An 80 mm hydraulic cylinder at 23 MPa needs a removable head that guides and seals its 50 mm chromed rod and stops the piston. Measure from the end of the barrel, outward along the rod. The welded head ring has an 80 mm seat from 27 to 37 mm, an M85 x 2 thread from 48 to 75 mm, and an end face at 75 mm, 110 mm across. Oil enters its side at 14 mm and must never be shut off. The piston has to stop at 0, with up to 116 kN behind it; its flat face begins at 52 mm diameter, outside a chamfer. Seals are bought: a rod seal 50 x 58, 9 mm long; a wiper 50 x 58 with a 5 mm body and an open lip; and an O-ring of 4 mm cord. Mud dries on the rod. Yearly need: 240.

I turn it in ductile iron, which carries the thread load and runs kindly on chrome if the rod touches. The bore is 50.1 mm.

A 64 mm nose reaches back to 0 and stops the piston. It leaves at least 8 mm of space all round, so the port stays open. The piston's chamfered socket leaves a contact ring from 52 to 64 mm, and 116 kN gives about 107 MPa there.

A 79.95 mm land centres the gland in the seat and holds the O-ring in a groove 5.4 mm wide. The thread has 21 mm of length. Behind it a relief lets the 110 mm flange close on the end face.

Inside, the rod seal has a 10 mm groove and the wiper a 6 mm one. The mouth beyond opens to 55 mm, so the lip can push dirt out. Two 8.5 mm holes in the face take a pin spanner.

CAD program (build123d, mm):

```python
"""Gland 80."""

from functools import cache
from math import cos, radians, sin
from typing import NamedTuple
from build123d import *

def ring(diameter, count, first=0):
    return [(diameter / 2 * cos(radians(first + 360 * k / count)), diameter / 2 * sin(radians(first + 360 * k / count))) for k in range(count)]


def at_z(z):
    return Pos(0, 0, z)


ROD_OF = {80: 50, 100: 60}
HEAD_WALL = 15
HEAD_LENGTH = 75
GLAND_FLANGE = 15
GLAND_STEP = 5
BARREL_START = 115
CAP_SPIGOT = 8
PISTON_LENGTH = 50
PISTON_HOME = BARREL_START + CAP_SPIGOT
ROD_GROOVE = (55, 65)
WIPER_GROOVE = (80, 86)
RING_GROOVE = (29, 34.4)
GLAND_THREAD = (49, 70)
GLAND_SEAT = (27, 37)


class RamSize(NamedTuple):
    bore: int
    stroke: int
    closed: int

    @property
    def rod(self):
        return ROD_OF[self.bore]

    @property
    def head_at(self):
        return PISTON_HOME + PISTON_LENGTH + self.stroke


DUMP_SIZE = RamSize(80, 415, 837)
CUT = Mode.SUBTRACT


def outline(corners):
    """A closed sketch through corners (x, y), or (x, y, radius) where one is rounded."""
    with BuildSketch() as sketch:
        Polygon(*[corner[:2] for corner in corners], align=None)
        for x, y, radius in (corner for corner in corners if len(corner) == 3):
            fillet(sketch.vertices().sort_by_distance((x, y, 0))[0], radius)
    return sketch.sketch


def pattern(place, points, flip=False):
    """Places at points of a sketch, for screws whose heads lie on its +z side, or with flip on the other."""
    return [place * Pos(point) * Rot(180 * flip, 0, 0) for point in points]


def turned(profile, place=Location(), mode=Mode.ADD):
    """Revolves a profile of (diameter, z) about the z of its place."""
    revolve(place * Plane.XZ.location * outline([(d / 2, *rest) for d, *rest in profile]), Axis(place), mode=mode)


def bosses(diameter, length, points=((0, 0),), place=Location(), mode=Mode.ADD):
    """Round bosses that rise from points of a sketch."""
    with Locations(*pattern(place, points)):
        Cylinder(diameter / 2, length, align=(Align.CENTER, Align.CENTER, Align.MIN), mode=mode)


def holes(diameter, points=((0, 0),), place=Location(), depth=None):
    """Holes at points of a sketch: right through, or to a depth toward its +z (negative: toward -z)."""
    length, start = (abs(depth), min(depth, 0)) if depth else (10000, -5000)
    bosses(diameter, length, points, place * at_z(start), CUT)


@cache
def gland(size, flange=0):
    """Screws into the head ring. Its nose stops the piston and leaves the port open; its mouth is open round the wiper's lip, as in ISO 6195 A."""
    with BuildPart() as part:
        bore, rod = size.bore, size.rod
        seat, thread, outer, top = bore - 0.05, bore + GLAND_STEP, flange or bore + 2 * HEAD_WALL, HEAD_LENGTH + GLAND_FLANGE
        (start, end), nose = GLAND_THREAD, GLAND_SEAT[0] - 3
        turned([(rod + 0.1, 0), (bore - 16, 0), (bore - 16, nose), (seat - 2, nose), (seat, nose + 2), (seat, start), (thread - 2, start), (thread, start + 1), (thread, end), (thread - 4, end), (thread - 4, HEAD_LENGTH), (outer, HEAD_LENGTH), (outer, top - 1), (outer - 2, top), (rod + 0.1, top)])
        turned(list(zip((bore - 6.4, bore, bore, bore - 6.4), sorted(RING_GROOVE * 2))), mode=CUT)
        holes(rod + 8, place=at_z(ROD_GROOVE[0]), depth=ROD_GROOVE[1] - ROD_GROOVE[0])
        holes(rod + 8, place=at_z(WIPER_GROOVE[0]), depth=WIPER_GROOVE[1] - WIPER_GROOVE[0])
        holes(rod + 5, place=at_z(top), depth=WIPER_GROOVE[1] - top)
        holes(8.5, ring(bore + 8, 2, 90), at_z(top), -8)  # for a pin spanner
    return part.part


result = gland(DUMP_SIZE)
```
